On a tilt-rotor drone, each rotor arm turns in a bearing at the wing tip. The same piece should clamp the tip's endplate to the wing. Depths count inward from the endplate's outer face.

- Stack: endplate 9 mm with an 18.25 mm hole, then a 3 mm rib. A fixed nut, M18 x 1, has its thread from 9.2 to 15 mm.
- Arm: an aluminium journal, 13.5 mm in diameter, lies from 9 to 15.5 mm deep. Outboard of it the shaft is 12 mm; inboard a 16 mm collar follows.
- Radial load 32 N. Under it the shaft slopes by 0.012 rad at the bearing.
- Tilt: 110 degrees, up to 120 degrees a second, in dust, without lubrication.
- The arm is drawn out through the nut, and this piece leaves with it.

80 are needed each year.

Acetal runs dry on aluminium, and 32 N on 13.5 x 6 mm is only 0.4 MPa, so a plain bearing is enough. Turning gives bore, thread and flange on one axis.

It is a hollow screw. A flange of 23 x 5 mm presses on the endplate, and 7 mm of M18 x 1 thread at the inner end pulls into the nut. Behind the thread a 2 mm groove lets the tool run out. Two 1.6 mm holes in the flange take a pin spanner.

Only a short land bears: 13.6 mm in diameter and 6.5 mm long, of which the journal uses 6 mm. With 0.1 mm of clearance it accepts a slope of 0.1/6 = 0.017 rad, more than the shaft's 0.012. 

Outboard of the land the bore is 12.8 mm, so the bent shaft stays clear. It is also smaller than the journal, which keeps the bush on the arm.

CAD program (build123d, mm):

```python
"""Pivot bush. Stays on its arm. It carries the arm's journal, and as a hollow screw clamps the endplate to the tip rib. z = 0 is the endplate's outer face, and depths run toward -z."""

from build123d import *

LEAD_IN = 0.3
PLY = 3
PLATE_T = 9
BUSH_D = 18
BUSH_FLANGE_D = 23
BUSH_FLANGE_T = 5
BUSH_BORE, BUSH_LAND_D, BUSH_LAND_L = 12.8, 13.6, 6.5  # only the short land bears, so that the shaft may bend
NUT_T = 3
BUSH_L = PLATE_T + PLY + NUT_T
BUSH_THREAD_L, BUSH_RELIEF_W, BUSH_RELIEF_D = 7, 2, 16.5
BUSH_KEY_D, BUSH_KEY_R, BUSH_KEY_DEPTH = 1.6, 8.75, 2.5  # holes for a pin spanner


def closed(*runs):
    """A face from runs of edges and single points, joined in turn by straight lines."""
    ends = [(Vector(run), Vector(run)) if isinstance(run, tuple) else (run[0] @ 0, run[-1] @ 1) for run in runs]
    links = [Edge.make_line(a[1], b[0]) for a, b in zip(ends, ends[1:] + ends[:1])]
    face = Face(Wire([*links, *(edge for run in runs if not isinstance(run, tuple) for edge in run)]))
    return face if face.normal_at().Z > 0 else -face


def turned(points):
    """The half section of a round piece from (diameter, z) points."""
    return Plane.XZ * closed(*[(d / 2, z) for d, z in points])


def bush_bore():
    """As (diameter, z), from the inner end to the flange."""
    land = BUSH_LAND_L - BUSH_L
    return [(BUSH_LAND_D + 2 * LEAD_IN, -BUSH_L), (BUSH_LAND_D, LEAD_IN - BUSH_L), (BUSH_LAND_D, land), (BUSH_BORE, land), (BUSH_BORE, BUSH_FLANGE_T)]


relief = BUSH_THREAD_L - BUSH_L
with BuildPart() as bush:
    revolve(turned([(BUSH_D - 1.5, -BUSH_L), (BUSH_D, 0.75 - BUSH_L), (BUSH_D, relief), (BUSH_RELIEF_D, relief), (BUSH_RELIEF_D, relief + BUSH_RELIEF_W), (BUSH_D, relief + BUSH_RELIEF_W),
                    (BUSH_D, 0), (BUSH_FLANGE_D, 0), (BUSH_FLANGE_D, BUSH_FLANGE_T - 1), (BUSH_FLANGE_D - 2, BUSH_FLANGE_T), *bush_bore()[::-1]]))
    with Locations((0, 0, BUSH_FLANGE_T)), PolarLocations(BUSH_KEY_R, 2):
        Hole(BUSH_KEY_D / 2, BUSH_KEY_DEPTH)

result = bush.part
```
